On the steel deck of a robot stands a tall, thin-walled mast housing, and this part holds its foot. The housing is 124 mm wide; its front has a flat 44 mm wide and two slanting facets that run back 26 mm to the sides, and its four bends have an outside radius of 6.3 mm. Measured from that front flat, M5 nuts sit in both sides at 94 mm, 66 mm above the deck. Behind, at 156 mm, rises the deck's rear rail, 81 mm high, with a 3.5 mm bend radius at its foot. The housing is dropped in from above and must come out again for service; the holder itself is welded to the deck. It stands in rain and hose spray. 100 a year.

A collar that follows the housing's front and sides holds it against knocks from three directions, and the rail behind closes the fourth. I fold it from one strip of 3.04 mm S235 with four bends of 4 mm inside radius, so it has no seams and welds to the steel deck along its lower edge.

The inside stands 0.4 mm off the housing's flats and up to 0.8 mm off its bends. That lets the housing slide in after painting and still leaves it little room to rock. The collar is 81 mm high, level with the rail, so the top edge runs on without a step.

Its two ends stop 3.5 mm short of the rail, clear of the bend at the rail's foot. One 5.5 mm hole in each side, 15 mm below the top edge, takes the M5 screw into the housing's nut. With those two out, the collar no longer holds the housing down.

The model, in CadQuery:

```python
"""Mast plinth. Its front faces -y; the housing's front flat is at y = 256, the deck's upper face at z = 519.04."""

import cadquery as cq

T_SHEET = 3.04
CLEAR = {3: 3.4, 4: 4.5, 5: 5.5, 6: 6.6, 8: 9, 10: 11, 12: 13.5}
DECK_Z, RAIL_Z, DECK_BEND = 516, 600, 3.5
DECK_TOP = DECK_Z + T_SHEET
DECK_REAR = 415
HOUSING_HALF = 62
HOUSING_NOSE = 22
HOUSING_FRONT = 256
HOUSING_SHOULDER = 282
HOUSING_SCREW = (350, 585)


def beside(points, by):
    """The same corners, moved to the left of the line by so much."""
    moved = []
    for k, p in enumerate(points):
        legs = [(points[j], points[j + 1]) for j in (k - 1, k) if 0 <= j < len(points) - 1]
        a, b = [cq.Vector(u[1] - v[1], v[0] - u[0], 0).normalized() for u, v in (legs[0], legs[-1])]
        step = (a + b) * (by / (1 + a.dot(b)))
        moved.append((p[0] + step.x, p[1] + step.y))
    return moved


def block(points, start, end, radius):
    """Extrudes an outline between two levels, with all but its rear corners rounded."""
    return (
        cq.Workplane("XY", origin=(0, 0, start))
        .polyline(points)
        .close()
        .extrude(end - start)
        .edges("|Z and (not >Y)")
        .fillet(radius)
    )


RAIL_BACK = DECK_REAR - T_SHEET
PLINTH_GAP, HOUSING_BEND = 0.4, 4
out = PLINTH_GAP + T_SHEET
thickness = T_SHEET
end = RAIL_BACK - DECK_BEND
top = RAIL_Z
screw_hole = CLEAR[5]

half = [(HOUSING_NOSE, HOUSING_FRONT), (HOUSING_HALF, HOUSING_SHOULDER), (HOUSING_HALF, end)]
line = [(-x, y) for x, y in half[::-1]] + half

screws = (
    cq.Workplane("YZ")
    .moveTo(*HOUSING_SCREW)
    .circle(screw_hole / 2)
    .extrude(HOUSING_HALF + 2 * out, both=True)
)

result = (
    block(beside(line, -out), DECK_TOP, top, HOUSING_BEND + thickness)
    .cut(block(beside(line, -PLINTH_GAP), DECK_TOP, top, HOUSING_BEND))
    .cut(screws)
)
```
